This panel closes the left side of the front lid, between the lid's rim and its raised deck. Datum: on the centreline above the axle, at the rim's top; x to the nose, y left, z up. Sizes are for the inner face.

- Rim: along (-593, 295, 0), (-290, 508, 0), (300, 508, 0).
- Deck edge: (-355, 255, 163), (80, 255, 163), (425, 245, 139).
- A nose cheek joins from (300, 508, 0) to (425, 245, 139), a rear cheek from (-355, 255, 163) to (-593, 295, 0).

All of these are welded. An M8 lid screw with a 25 mm sealing washer passes at (-150, 438, 45). Two rack brackets stand on the panel at x = -215 and 175; each may pull its inner end up with 1.4 kN. The deck carries 200 kg. Outdoor use, 30 a year.

The six corners don't lie in one plane, so the panel needs three facets: a large one at 33° and a triangle at each end. I cut them as one blank of 4 mm S355 and bend it twice, by 24° toward the rear cheek and 5° toward the nose. Separate triangles would add two long welds, with their distortion, in the most visible side of the lid.

The inner bend radius is 8 mm, suited to this steel and thickness. The creases run from rim to deck, so they also stiffen the panel where the deck's load comes down.

The lid screw gets a 12 mm hole, which leaves 2 mm of play all round an M8 for a large welded lid. The 25 mm washer still covers it. The rack brackets are welded straight to the outer face, so they need no holes that could leak.

The model, in build123d:

```python
"""Left shoulder. The origin lies on the ground under the axle, 657 below the brief's datum; the axes are the same."""

import math
from build123d import *

SKIN = 4
SKIN_R = 8
SEAM = 0.4  # gap where two flanges of one blank meet; it is welded shut
HALF_WIDTH = 508
BELT_Z = 645
REAR_BELT = [(-508, 264), (-264, HALF_WIDTH), (172, HALF_WIDTH), (416, 264)]
FRONT_BELT = [(-593, 295), (-290, HALF_WIDTH), (300, HALF_WIDTH), (640, 264)]
BELTS = {"rear": REAR_BELT, "front": FRONT_BELT}
RIM_OUT = 8
LID_SEAT = (80, RIM_OUT, 4)
LID_RIM_Z = BELT_Z + SKIN + LID_SEAT[2]
LID_Z = LID_RIM_Z + SKIN
CREASE = (105, 703)
REAR_MIDDLE = (REAR_BELT[0][0] + REAR_BELT[3][0]) / 2
REAR_SLOPE = (CREASE[1] - LID_Z) / CREASE[0]
DECK_Y, DECK_Z = 255, 820
FRONT_SLOPE = (DECK_Z - LID_Z) / (HALF_WIDTH - DECK_Y)
NOSE_RUN = 215
DECK = [(FRONT_BELT[0][0], 280, DECK_Z), (-355, DECK_Y, DECK_Z), (80, DECK_Y, DECK_Z), (FRONT_BELT[3][0] - NOSE_RUN, 245, LID_Z + NOSE_RUN * FRONT_SLOPE)]
SLOPES = {"rear": REAR_SLOPE, "front": FRONT_SLOPE}
LID_SCREW_IN = 70
SIDE_SCREW_X = -150
NOSE_SCREW_Y = 150
ABOUT_FACE = Rot(0, 0, 180)


def across(p):
    """The same point on the other side of the middle plane."""
    return (p[0], -p[1], *p[2:])


def both_sides(half):
    return [*half, *(across(p) for p in reversed(half))]


def pairs(corners):
    return list(zip(corners, [*corners[1:], corners[0]]))


def inset(outline, by):
    """A clockwise outline with each side moved inward."""
    inward = [Vector(b[1] - a[1], a[0] - b[0]).normalized() for a, b in pairs(outline)]
    moved = [Vector(p) + (m + n) * (by / (1 + m.dot(n))) for p, m, n in zip(outline, [inward[-1], *inward], inward)]
    return [(p.X, p.Y) for p in moved]


def normal_of(corners):
    return sum((Vector(a).cross(Vector(b)) for a, b in pairs(corners)), Vector()).normalized()


def set_back(corners, start, inward, by):
    """What is left of a facet when one side is moved inward."""
    kept = []
    for a, b in pairs(corners):
        depth_a, depth_b = (a - start).dot(inward) - by, (b - start).dot(inward) - by
        kept += [a] * (depth_a > 0)
        if depth_a * depth_b < 0:
            kept.append(a + (b - a) * (depth_a / (depth_a - depth_b)))
    return kept


def folded(facets, thickness, radius, inside, rounded=0):
    """Sheet metal. The facets give the face that looks toward the point inside; each is bent from the first earlier one with which it shares a side."""
    sharp = [[Vector(p) for p in facet] for facet in facets]
    if normal_of(sharp[0]).dot(sharp[0][0] - Vector(inside)) < 0:
        sharp[0].reverse()
    flats, bends = [list(sharp[0])], []
    for k, facet in enumerate(sharp[1:], 1):
        shared = [(i, a, b) for i in range(k) for a, b in pairs(sharp[i]) if a in facet and b in facet]
        if shared[0][1:] in pairs(facet):
            facet.reverse()
        flats.append(list(facet))
        for i, a, b in shared:
            along, m, n = (b - a).normalized(), normal_of(sharp[i]), normal_of(facet)
            arm = radius if m.cross(n).dot(along) > 0 else -radius - thickness
            back = abs(arm) * math.tan(math.radians(m.get_angle(n) / 2)) if i == shared[0][0] else SEAM / 2
            flats[i] = set_back(flats[i], a, m.cross(along), back)
            flats[k] = set_back(flats[k], a, along.cross(n), back)
            if i == shared[0][0]:
                bends.append((i, k, a + m.cross(along) * back, a + along.cross(n) * back, along, m, arm, m.get_angle(n)))
    with BuildPart() as sheet:
        for facet, flat in zip(sharp, flats):
            plane = Plane(facet[0], facet[1] - facet[0], normal_of(facet))
            with BuildSketch(plane) as face:
                Polygon(*[tuple(plane.to_local_coords(p))[:2] for p in flat], align=None)
                free = [v for v in face.vertices() if plane.from_local_coords(tuple(v)) in facet]
                if rounded and free:
                    fillet(free, rounded)
            extrude(amount=thickness, dir=plane.z_dir)
        for i, k, start, end, along, normal, arm, angle in bends:
            spans = [[(p - on).dot(along) for p in flat if (p - on).cross(along).length < 1e-6] for flat, on in ((flats[i], start), (flats[k], end))]
            low, high = max(map(min, spans)), min(map(max, spans))
            others = [(on, way) for bend in bends if bend[:2] != (i, k) and {i, k} & set(bend[:2]) for on, way in ((bend[2], bend[4]), (bend[3], bend[4]))]
            meets = [any((on + along * s - point).cross(way).length < thickness for on in (start, end) for point, way in others) for s in (low, high)]
            low, high = low + thickness * meets[0], high - thickness * meets[1]  # corner relief where two bends meet
            with BuildSketch(Plane(start + along * low, along, along.cross(normal))):
                Rectangle(high - low, thickness, align=Align.MIN)
            revolve(axis=Axis(start - normal * arm, along * math.copysign(1, arm)), revolution_arc=angle)
    return sheet.part


def holes(d, spots, low, high, plane=Plane.XY):
    """Plain holes in the piece that is being built, between two heights above a plane."""
    with Locations(*[plane.location * Pos(x, y, (low + high) / 2) for x, y in spots]):
        Cylinder(d / 2, abs(high - low), mode=Mode.SUBTRACT)


HULL_INSIDE = (0, 0, 600)


def belt(hull, z=BELT_Z, by=0):
    return [(x, y, z) for x, y in inset(both_sides(BELTS[hull]), by)]


def shoulder(hull, inward):
    """A place on the inner face of a lid's shoulder, in a rack's frame."""
    return Plane((-inward, 0, LID_Z + inward * SLOPES[hull]), (0, 1, 0), (SLOPES[hull], 0, 1))


TAIL_RACK = Pos(REAR_BELT[3][0], 0, 0)
HALF_TURN = Pos(2 * REAR_MIDDLE, 0, 0) * ABOUT_FACE  # about the middle of the rear lid


def beside(x, side):
    """A rack's frame at the side of a hull."""
    return Pos(x, side * HALF_WIDTH, 0) * Rot(0, 0, 90 * side)


LID_FIXINGS = {"rear": [beside(SIDE_SCREW_X, 1), beside(SIDE_SCREW_X, -1), TAIL_RACK, HALF_TURN * TAIL_RACK],
               "front": [beside(SIDE_SCREW_X, 1), beside(SIDE_SCREW_X, -1), *(Pos(FRONT_BELT[3][0], y) for y in (NOSE_SCREW_Y, -NOSE_SCREW_Y))]}


def lid_screw_holes(hull, fixings):
    for fixing in fixings:
        holes(12, [(0, 0)], 0, SKIN, Plane(fixing * shoulder(hull, LID_SCREW_IN).location))


eaves = belt("front", LID_Z)
with BuildPart() as side:
    add(folded([[eaves[1], eaves[2], DECK[2], DECK[1]], [eaves[0], eaves[1], DECK[1]], [eaves[2], DECK[3], DECK[2]]], SKIN, SKIN_R, HULL_INSIDE))
    lid_screw_holes("front", LID_FIXINGS["front"][:1])

result = side.part
```
